Please design the outer skin of a white clinic robot's chassis, from 95 to 372 mm above the floor. Datum: the floor under the drive axle, x forward, y from the middle, z up.

Frame tubes stand behind it with outer faces at y = ±233.8, running from x = -290 to 290, with M3 threads at x = -192 and 139, z = 359. More M3 nuts wait on each side at (x, z) = (-248, 195), (-100, 206) and (231, 206). The wheels' hub caps reach y = ±231.

At the rear a 376 mm wide cover closes it, outer face at x = -330. A 3 mm deck lies on the frame tubes, flush with the skin's upper edge. From x = 110 forward, z = 144 to 194 must stay open for a lidar; a separate skirt, butt-welded to the skin's sides at x = 110, closes the nose below that. A camera with its front at x = 337 looks out at z = 209 through lenses spanning 70 mm. On each side three arrow-shaped lights fill 341 x 24 mm about x = -90, z = 168. It is wiped daily and carries no structure. 200 a year.

At 200 a year a cutting file costs less than a mould, so I use one blank of 1.2 mm DC01, laser cut, rolled, welded to the skirt and then powder coated. The thin sheet lies directly on the frame tubes, makes the shell 470 mm wide and still clears the hub caps by 2.8 mm.

The rear corners have a 40 mm radius: the frame tubes end at x = -290, exactly where the bend begins. The nose is a 1,600 mm bow with 50 mm corners, and 3 mm flats separate the rolled radii. It leans out 7.5 degrees as a straight-sided cylinder, so it rolls without stretching the sheet.

Forward of x = 110 the skin stops at z = 194. The rear opening leaves 0.6 mm each side of the cover. An 84 x 19 mm slot serves the camera, and the arrows are cut straight through. M3 screws get 4 mm holes, and the rearmost a 10 mm slot, to take up bending errors.

The part in CadQuery (millimetres):

```python
"""Shell."""

from math import asin, atan2, cos, hypot, radians, sin
import cadquery as cq

HALF_W = 235
REAR_X = -330
HEM_Z, RIM_Z = 95, 372  # lower and upper edge
SKIN_T = 1.2
REAR_R, NOSE_R, BOW_R = 40, 50, 1600  # rear corners, nose corners, bow of the nose
ROLL_FLAT = 3  # straight between two rolled radii
NOSE_X, NOSE_LEAN = 367, 7.5  # tip at the rim; the nose leans out
SLOT_X = 110
SLOT_Z1 = 194
BENT_SEAM = 0.6
COVER_HOLE = 4  # round an M3 screw: takes up the bends and welds behind a cover
WALL_Y = HALF_W - SKIN_T
RIM_SCREWS_X = (-192, 139)
CHANNEL_SCREWS = ((-248, 195), (-100, 206))  # x, z
CHANNEL_SLOT = 10  # the rear one of these screws sits in a slot
ROOF_SCREW = (231, 206)
RIM_NOTCH_X, RIM_NOTCH = 243, (10, 5)  # half sunk in the upper edge of the lidar slot
CHEVRONS = ((-261, 0), (5, 40), (45, 80))  # tail and tip along x
CHEVRON_Z, CHEVRON_H, CHEVRON_POINT, CHEVRON_R = 168, 24, 8, 1.6
WINDOW_Z, WINDOW_L, WINDOW_H = 209.5, 84, 19
DECK_Z, DECK_T = RIM_Z, 3  # flush with the rim, so that a spill runs off
COVER_HALF = 188
FRAME_Z = DECK_Z - DECK_T
TUBE = 20


def block(xs, ys, zs):
    """A box between two x, two y and two z."""
    size = [b - a for a, b in (xs, ys, zs)]
    return cq.Workplane("XY").box(*size, centered=False).translate((xs[0], ys[0], zs[0]))


def nose_angle(bow, corner):
    """Half the angle of the bow, such that bow, flat and corner together reach the side."""
    return asin((HALF_W - corner) / hypot(bow - corner, ROLL_FLAT)) - atan2(ROLL_FLAT, bow - corner)


def nose_outline(workplane, inset, length, bow=BOW_R, corner=NOSE_R):
    """The bowed nose with its round corners; the skin's tip lies at the origin, the sides run back by length."""
    a = nose_angle(bow, corner)
    w = HALF_W - inset
    r = corner - inset
    # centre of the round corner
    cx = -bow + (bow - corner) * cos(a) - ROLL_FLAT * sin(a)
    cy = HALF_W - corner
    mid = (a + radians(90)) / 2
    front = (-bow + (bow - inset) * cos(a), (bow - inset) * sin(a))
    turn = (cx + r * cos(a), cy + r * sin(a))
    turn_mid = (cx + r * cos(mid), cy + r * sin(mid))
    return (
        workplane.moveTo(-length, -w)
        .lineTo(cx, -w)
        .threePointArc((turn_mid[0], -turn_mid[1]), (turn[0], -turn[1]))
        .lineTo(front[0], -front[1])
        .threePointArc((-inset, 0), front)
        .lineTo(*turn)
        .threePointArc(turn_mid, (cx, w))
        .lineTo(-length, w)
        .close()
    )


def nose_plane(x, z, lean):
    """Square to the leaning nose, through its tip."""
    a = radians(lean)
    return cq.Plane(origin=(x, 0, z), xDir=(cos(a), 0, -sin(a)), normal=(sin(a), 0, cos(a)))


def chevrons():
    """The light bar's three arrows; their corners are rounded for the cutter."""
    arrows = cq.Sketch()
    for tail, tip in CHEVRONS:
        arrows = arrows.polygon([
            (tail, -CHEVRON_H / 2), (tip - CHEVRON_POINT, -CHEVRON_H / 2), (tip, 0), (tip - CHEVRON_POINT, CHEVRON_H / 2),
            (tail, CHEVRON_H / 2), (tail + CHEVRON_POINT, 0), (tail, -CHEVRON_H / 2),
        ])
    return arrows.vertices().fillet(CHEVRON_R)


SIDE = "XZ"  # x and z as they lie in the robot
NOSE = nose_plane(NOSE_X, RIM_Z, NOSE_LEAN)
WINDOW_DROP = (RIM_Z - WINDOW_Z) / cos(radians(NOSE_LEAN))
WINDOW = cq.Plane(origin=NOSE.toWorldCoords((0, 0, -WINDOW_DROP)), xDir=(0, 1, 0), normal=NOSE.xDir)


def nose_band(plane, z0, z1, back):
    """The skin round the nose between two levels."""
    outer = nose_outline(cq.Workplane(plane).workplane(offset=-400), 0, 900).extrude(800)
    inner = nose_outline(cq.Workplane(plane).workplane(offset=-401), SKIN_T, 901).extrude(802)
    return outer.cut(inner).intersect(block((back, 2 * NOSE_X), (-2 * HALF_W, 2 * HALF_W), (z0, z1)))


def make_shell():
    # sides and rear corners
    shell = block((REAR_X, SLOT_X), (-HALF_W, HALF_W), (HEM_Z, RIM_Z)).edges("|Z and <X").fillet(REAR_R)
    inside = (
        block((REAR_X + SKIN_T, SLOT_X + 10), (-WALL_Y, WALL_Y), (HEM_Z - 10, RIM_Z + 10))
        .edges("|Z and <X")
        .fillet(REAR_R - SKIN_T)
    )
    rear_half = COVER_HALF + BENT_SEAM
    rear = block((REAR_X - REAR_R / 2, REAR_X + REAR_R / 2), (-rear_half, rear_half), (HEM_Z - 10, RIM_Z + 10))
    shell = shell.cut(inside).union(nose_band(NOSE, SLOT_Z1, RIM_Z, SLOT_X)).cut(rear)

    arrows = cq.Workplane(SIDE, origin=(0, 0, CHEVRON_Z)).placeSketch(chevrons()).extrude(2 * HALF_W, both=True)
    window = cq.Workplane(WINDOW).workplane(offset=-10).slot2D(WINDOW_L, WINDOW_H).extrude(20)
    screws = (
        cq.Workplane(SIDE)
        .pushPoints([*[(x, FRAME_Z - TUBE / 2) for x in RIM_SCREWS_X], CHANNEL_SCREWS[1], ROOF_SCREW])
        .circle(COVER_HOLE / 2)
        .extrude(2 * HALF_W, both=True)
    )
    channel_slot = (
        cq.Workplane(SIDE)
        .center(*CHANNEL_SCREWS[0])
        .slot2D(CHANNEL_SLOT, COVER_HOLE)
        .extrude(2 * HALF_W, both=True)
    )
    rim_notch = (
        cq.Workplane(SIDE)
        .center(RIM_NOTCH_X, SLOT_Z1)
        .slot2D(*RIM_NOTCH)
        .extrude(2 * HALF_W, both=True)
    )
    return shell.cut(arrows).cut(window).cut(screws).cut(channel_slot).cut(rim_notch)


result = make_shell()
```
